Inside an alternator's steel terminal box, four brass M8 studs (neutral and three phases, 400/230 V, 99 A) need an insulating base.

Datum: middle of the box's floor, y along the row of studs. The floor has two M6 fixing holes at x −5, y ±86. Other bolt heads leave x −43 to 93 free, and the walls y ±148. Each stud takes two lugs for 25 mm² cable under a washer and nut 18 across, and is screwed in from above to a depth of 16.

Keep 5.5 through air and 6.3 along surfaces between live parts and from them to steel. The box is warm and shakes. A lock nut on the base keeps each stud from turning. Build rate: 400 a year.

Phenolic laminate insulates, stays hard when warm and takes a thread, so the block needs no metal inserts. At 400 a year it is sawn from bar, then drilled and tapped in a jig.

It measures 50 x 190 x 25, centred on the fixing holes, which are drilled 6.6 at ±86. The studs stand 38 apart, at ±19 and ±57. That leaves 20 between neighbouring 18 mm washers, and about 14 from the outer ones to a 12 mm washer under the fixing screw, both well over 6.3.

The threads are blind, since in a through hole a stud screwed in too far would reach the steel floor. They are 17 deep, about twice the diameter, for grip in a soft material. The tapping drill runs 3.75 deeper and leaves 4.25 of laminate, or about 2.2 under the drill's point. The full 25 of height is what makes room for both.

The part in build123d (millimetres):

```python
"""Terminal block."""

import math
from build123d import *

CLEAR = {4: 4.5, 5: 5.5, 6: 6.6, 8: 9, 10: 11, 12: 13.5}
PITCH = {4: 0.7, 5: 0.8, 6: 1, 8: 1.25, 10: 1.5, 12: 1.75}
BLOCK_AT = -5
TERMINAL_BLOCK = (50, 190, 25)
STUD_THREAD = 17
BLOCK_SCREWS, BOX_STUDS = [(BLOCK_AT, -86), (BLOCK_AT, 86)], [(BLOCK_AT, 38 * (k - 1.5)) for k in range(4)]  # N, L1, L2, L3
CUT = Mode.SUBTRACT
X, Y, Z = Vector(1, 0, 0), Vector(0, 1, 0), Vector(0, 0, 1)
ALL = (-3000, 3000)


def about(middle, size):
    return middle - size / 2, middle + size / 2


def block(xs, ys, zs, r=0, along=None, mode=Mode.ADD):
    """A box between limits, with the edges along one axis, or all edges, rounded."""
    spans = [sorted(s) for s in (xs, ys, zs)]
    box = Solid.make_box(*(b - a for a, b in spans), Plane(origin=tuple(a for a, _ in spans)))
    add(box.fillet(r, box.edges().filter_by(along) if along else box.edges()) if r else box, mode=mode)


def rods(points, d, span, along="Z", mode=Mode.ADD):
    """Cylinders along an axis; the points give the other two coordinates in x, y, z order."""
    k = "XYZ".index(along)
    low, high = sorted(span)
    add([Solid.make_cylinder(d / 2, high - low, Plane(origin=(*p[:k], low, *p[k:]), z_dir=(X, Y, Z)[k])) for p in points], mode=mode)


def holes(points, d, span=ALL, along="Z"):
    rods(points, d, span, along, CUT)


def tapped(points, d, face, floor):
    """Blind threads along z, drilled three pitches deeper than they are tapped."""
    holes(points, d, (face, floor))
    holes(points, d - PITCH[d], (face, floor + math.copysign(3 * PITCH[d], floor - face)))


w, length, h = TERMINAL_BLOCK
with BuildPart() as part:
    block(about(BLOCK_AT, w), about(0, length), (0, h))
    tapped(BOX_STUDS, 8, h, h - STUD_THREAD)
    holes(BLOCK_SCREWS, CLEAR[6])

result = part.part
```
